- Job: a low rail beside a pallet place, which steers a 1,200 mm pallet as a hand truck pushes it in.
- It lies between two cross beams whose faces are 1,400 mm apart.
- At each end a steel angle, 20 mm wide, reaches over it. The angle's underside is 85 mm above the floor, and its upright leg stands behind the rail, 80 mm from the pallet's side.
- One M6 screw goes down through each angle, 690 mm from mid-length and 25 mm in front of the upright leg.
- Keep 20 mm clear of the pallet and 10 mm clear of the floor.
- Load: a knock of 1,500 N sideways at mid-length.
- Dry hall; feet and trucks scrape it. It must be easy to see and to replace.
- 400 a year.

This is a beam on two supports 1,380 mm apart, struck in the middle. I take 50 x 70 x 3 mm box section in S235, sawn to 1,398 mm, which leaves 1 mm at each end. The knock gives 1,500 x 1.38 / 4 = 518 N m, about 50 MPa across the 50 mm width, and the rail springs 1.5 mm. A flat bar of the same weight would bend far more.

The 50 mm width leaves 30 mm to the pallet, and the 70 mm height leaves 15 mm to the floor. A 3 mm wall is too thin for an M6 thread, so each end has a 12 mm hole in its top for a threaded weld boss, which sits flush under the angle. The sawn rims are broken 0.3 mm for hands, and the rail is painted yellow.

The part in CadQuery (millimetres):

```python
"""Pallet guide. It lies along y with z up; its origin is the middle of the rail, 50 mm above the floor."""

import cadquery as cq

EDGE_BREAK = 0.3  # on the cut edges of sheet and tube that a hand meets
BOSS = (12, 10)  # weld boss M6, for walls too thin to tap
BEAM = (150, 100)
FRONT_BEAM_Y = -870
REAR_BEAM_Y = 680
GUIDE = (50, 70)
GUIDE_WALL = 3
SHOE = 20
GUIDE_LENGTH = REAR_BEAM_Y - FRONT_BEAM_Y - BEAM[0] - 2
SIDES = (-1, 1)


def holes(body, places, diameter, depth):
    """Holes down each place's z. A tapped hole has its thread's diameter."""
    return body.cut(cq.Workplane("XY").pushPoints(places).circle(diameter / 2).extrude(-depth))


def box_tube(width, height, wall, length, edge=EDGE_BREAK):
    """Sawn at both ends, whose outer rims are broken by edge."""
    bore = (
        cq.Workplane("XY")
        .box(width - 2 * wall, length, height - 2 * wall)
        .edges("|Y")
        .fillet(wall)
    )
    tube = cq.Workplane("XY").box(width, length, height).edges("|Y").fillet(2 * wall)
    if edge:
        tube = tube.faces("<Y or >Y").edges().chamfer(edge)
    return tube.cut(bore)


GUIDE_SCREW_Y = GUIDE_LENGTH / 2 + 1 - SHOE / 2


def make_pallet_guide():
    guide = box_tube(*GUIDE, GUIDE_WALL, GUIDE_LENGTH)
    return holes(guide, [(0, side * GUIDE_SCREW_Y, GUIDE[1] / 2) for side in SIDES], BOSS[0], GUIDE_WALL)


result = make_pallet_guide()
```
